This panel is the top of a litter boat's opening roof, and carries two flexible solar modules of about 3 kg each. Measure x aft from the bow tips, z up from the keels and y to starboard. Ribs near y ±490 and side cheeks will be cut to follow its curve. The cheeks are 2.28 thick; their inner faces are 817 out at z 985 and lean outward by 15 degrees. A conveyor belt below tops out at z 944 up to x 1,610, with flights up to 40 high and litter 150 high on it. The boat may not exceed 1,300 in height. A hoist needs clear sky from x 2,200 aft. The modules' junction boxes, 40 across, hang through at y 680, x 1,200 and 1,450. An oval camera pod, 92 wide and 38 high, sits in the middle of the front edge and runs level from x 497 to 600, with its axis at z 1,015. On either side of it a front rail of 15.875 tube, bowed to a radius of 6,510, will be welded under the front edge. One person lifts the roof by hand. 60 a year.

Flexible modules and sheet metal both bend one way only, so the roof is a single curve. I cut one blank of 1.52 mm 5052 by laser and roll it over its whole length to a radius of 2,290. The thin gauge keeps the roof light to lift, and the ribs and the curve give it stiffness. The crest is at z 1,174, which leaves over 200 mm above the belt and stays well under 1,300 with the modules on. The aft edge ends at x 2,083, 117 mm clear of the hoist's space. Since the cheeks lean outward, the skin is widest at the crest, 1,743 mm, and narrows toward both ends, with a 1.5 mm ledge outside the cheeks for the weld. Two 44 mm holes clear the junction boxes, and a rounded notch in the bowed front edge clears the camera pod by 2 mm on each side. The notch's half length is 52 mm, which takes it up to the module's front edge and leaves 0.6 mm over the pod. With 50 there would be no clearance at its aft end: the skin's underside would be at z 1,033.9 there, and the pod's top is at z 1,034.

CAD program (CadQuery, mm):

```python
"""Roof skin."""

import math
import cadquery as cq

PORT, STARBOARD = (-1, 1)
SKIN = 1.52
SHEET = 2.28
ROOF_R, CREST_X, CREST_Z = 2290, 1333, 1174
ROOF_NOSE = 506
ROOF_CORNER = 556
ROOF_AFT = 2083
CHEEK_Y, CHEEK_Z, CHEEK_LEAN = 817, 985, 15
RAIL_D = 15.875
POD = (46, 19)
JUNCTION_XS, JUNCTION_Y, JUNCTION_HOLE = (1200, 1450), 680, 44


def on_roof(x, rise=0.0):
    """The point (x, z) that lies rise above the skin's top at x."""
    angle = math.asin((x - CREST_X) / ROOF_R)
    return (CREST_X + (ROOF_R + rise) * math.sin(angle), CREST_Z - ROOF_R + (ROOF_R + rise) * math.cos(angle))


def roof_place(x, y):
    """The plane that touches the skin's top at x and y."""
    at_x, at_z = on_roof(x)
    angle = math.asin((x - CREST_X) / ROOF_R)
    return cq.Plane(
        origin=(at_x, y, at_z),
        xDir=(math.cos(angle), 0, -math.sin(angle)),
        normal=(math.sin(angle), 0, math.cos(angle)),
    )


def roof_layer(x0, x1, low, high):
    """The section of a layer that follows the roof."""
    middle = (x0 + x1) / 2
    return (
        cq.Workplane("XZ")
        .moveTo(*on_roof(x0, low))
        .threePointArc(on_roof(middle, low), on_roof(x1, low))
        .lineTo(*on_roof(x1, high))
        .threePointArc(on_roof(middle, high), on_roof(x0, high))
        .close()
    )


def cheek_y(z):
    """The cheek's inner face at a height."""
    return CHEEK_Y + (z - CHEEK_Z) * math.tan(math.radians(CHEEK_LEAN))


def roof_plan():
    """The skin's sides from above."""
    a, b = [
        [(x, s * (cheek_y(on_roof(x)[1]) + SHEET + 1.5)) for x in (450, CREST_X, 2150)]
        for s in (PORT, STARBOARD)
    ]
    return (
        cq.Workplane("XY")
        .moveTo(*a[0])
        .threePointArc(a[1], a[2])
        .lineTo(*b[2])
        .threePointArc(b[1], b[0])
        .close()
    )


RAIL_RISE = -SKIN - RAIL_D / 2 - 0.05
NOSE_X, NOSE_Z = on_roof(ROOF_NOSE, RAIL_RISE)
CORNER_X, CORNER_Z = on_roof(ROOF_CORNER, RAIL_RISE)
BROW_CHORD = cq.Vector(CORNER_X - NOSE_X, 0, CORNER_Z - NOSE_Z)
BROW_R = round((830**2 + BROW_CHORD.Length**2) / (2 * BROW_CHORD.Length), -1)
BROW = cq.Plane(origin=(NOSE_X, 0, NOSE_Z), xDir=BROW_CHORD, normal=(-BROW_CHORD.z, 0, BROW_CHORD.x))  # of the bowed front edge


def brow(back):
    """All that lies ahead of a line at back behind the front rail."""
    x = back + BROW_R - math.sqrt(BROW_R**2 - 900**2)
    return (
        cq.Workplane(BROW)
        .moveTo(x, -900)
        .threePointArc((back, 0), (x, 900))
        .lineTo(-100, 900)
        .lineTo(-100, -900)
        .close()
    )


piece = (
    roof_layer(ROOF_NOSE - 20, ROOF_AFT, -SKIN, 0)
    .extrude(900, both=True)
    .intersect(roof_plan().extrude(1300))
    .cut(brow(-3).extrude(40, both=True))
)

# up to the module's front edge, and 0.6 clear of the pod's top
piece = piece.cut(cq.Workplane(BROW).center(-5, 0).ellipse(52, POD[0] + 2).extrude(30))

for x in JUNCTION_XS:
    piece = piece.cut(cq.Workplane(roof_place(x, JUNCTION_Y)).circle(JUNCTION_HOLE / 2).extrude(5, both=True))

result = piece
```
